Where a bundle of wires leaves the hollow shaft of a robot joint, it must be gripped on the axis so that it twists inside the shaft and doesn't drag on its plugs. The grip itself is a split rubber grommet for an 18 mm hole. Two M3 screws are available, 38 mm from the axis on opposite sides, on spacers 3 mm above a circuit board. A solenoid 13 mm across rises beside the axis, 30.5 mm from it and square to the line of the screws. Plugs on the boards below have to stay within reach. Reckon with a pull of 10 N along the axis. The joints of one year take 900.

Two screws and a hole between them suggest a flat bar. I cut it by laser from 1.5 mm 5052-H32 sheet and tumble it, so that no burr meets the wires; nothing needs bending or threading.

The bar is 8 mm wide and 84 mm long with round ends, which leaves the boards open on both sides. In the middle it widens to a 24 mm ring round the 18 mm hole. That ring stays 12 mm clear of the solenoid. Radii of 2 mm ease the corners where bar and ring meet. The weakest section is across the hole, where two 3 mm webs remain: 5 N × 38 mm / (6 × 1.5² / 6) = 84 MPa, under half of the sheet's yield strength. Holes of 3.2 mm take the M3 screws.

CAD program (build123d, mm):

```python
"""Large cable plate."""

from dataclasses import dataclass
from math import cos, pi, radians, sin
from build123d import *

@dataclass(frozen=True)
class Rear:
    """Shaft, brake, encoder and board sizes. The shoulder and elbow joints share theirs"""
    name: str
    tube_d: float
    tube_bore: float
    shaft_bore: float
    journal: float
    rotor_seat: float
    bearing: str
    bearing_d: float
    bearing_w: float
    seal_d: float
    seal_w: float
    star_r: float
    ring_d: float
    stud_r: float
    lead_r: float
    board_d: float  # no wider than the motor can, so that it passes the housing's ledge and leaves the case screws free
    bundle: float
    clutch_d: float
    clutch_room: float  # the disc spring's fitted height
    circlip: tuple  # DIN 471: groove diameter, thickness, width
    tube_seal: tuple  # outside diameter, width
    nonius: tuple  # iC-MU encoder rings: a pole's width on the outer track, distance to the inner track
    ring_lip: float  # thickness of the motor ring over the shaft's end, where its inner track needs that room

    cam_seat = property(lambda s: s.journal - 1)
    flats = property(lambda s: s.journal - 2.5)
    pin_r = property(lambda s: s.star_r - 0.5)
    clip_z = property(lambda s: CLUTCH_TOP + s.clutch_room)
    clip_top = property(lambda s: s.clip_z + s.circlip[1])
    ring_thread = property(lambda s: (s.tube_d - 1, 0.5))
    reader_r = property(lambda s: POLE_PAIRS * s.nonius[0] / pi - s.nonius[1] / 2)
    shaft_end = property(lambda s: MOTOR_RING_TOP - s.ring_lip - 0.2)


LARGE = Rear("Large", tube_d=22, tube_bore=18, shaft_bore=23, journal=30, rotor_seat=34, bearing="6806", bearing_d=42, bearing_w=7,
             seal_d=37, seal_w=4, star_r=31, ring_d=44, stud_r=38, lead_r=37, board_d=89, bundle=4.5,
             clutch_d=46, clutch_room=1.2, circlip=(28.6, 1.5, 3.5), tube_seal=(28, 4), nonius=(2, 4), ring_lip=0)
STAR_Z = 0.5
STAR_T = 2
CLUTCH_T = 1.5
CLUTCH_TOP = STAR_Z + STAR_T + CLUTCH_T
BOARD_Z = 10
STUD_H = 6
STUD_ANGLES = (90, 270, 25)
BOARD_T = 1.6
CABLE_PLATE_T = 1.5
SHIM = (3, 6, 1)  # DIN 988: bore, diameter, thickness
READER_Z = BOARD_Z + BOARD_T + SHIM[2] + STUD_H
READER_H, AIR_GAP = 0.9, 0.4  # the encoder chip under a board, and from its face to its ring
MOTOR_RING_TOP, OUTPUT_RING_TOP = (z - READER_H - AIR_GAP for z in (BOARD_Z, READER_Z))
POLE_PAIRS = 32  # on a ring's outer track; the inner one has a pair less


def polar(r, angle):
    return r * cos(radians(angle)), r * sin(radians(angle))


def stud_spots(r):
    return tuple(polar(r.stud_r, angle) for angle in STUD_ANGLES)


def bridge(r, hub, bore, width, thickness):
    """A bar from stud to stud across the joint's axis."""
    with BuildPart() as part:
        with BuildSketch() as sketch:
            Circle(hub / 2)
            SlotCenterToCenter(2 * r.stud_r, width, rotation=90)
            fillet(sketch.vertices().filter_by(lambda v: abs(abs(v.X) - width / 2) < 0.01 and abs(v.Y) < hub / 2), 2)
            Circle(bore / 2, mode=Mode.SUBTRACT)
            with Locations(*stud_spots(r)[:2]):
                Circle(1.6, mode=Mode.SUBTRACT)
        extrude(amount=thickness)
    return part.part


r = LARGE

result = bridge(r, r.tube_bore + 6, r.tube_bore, 8, CABLE_PLATE_T)
```
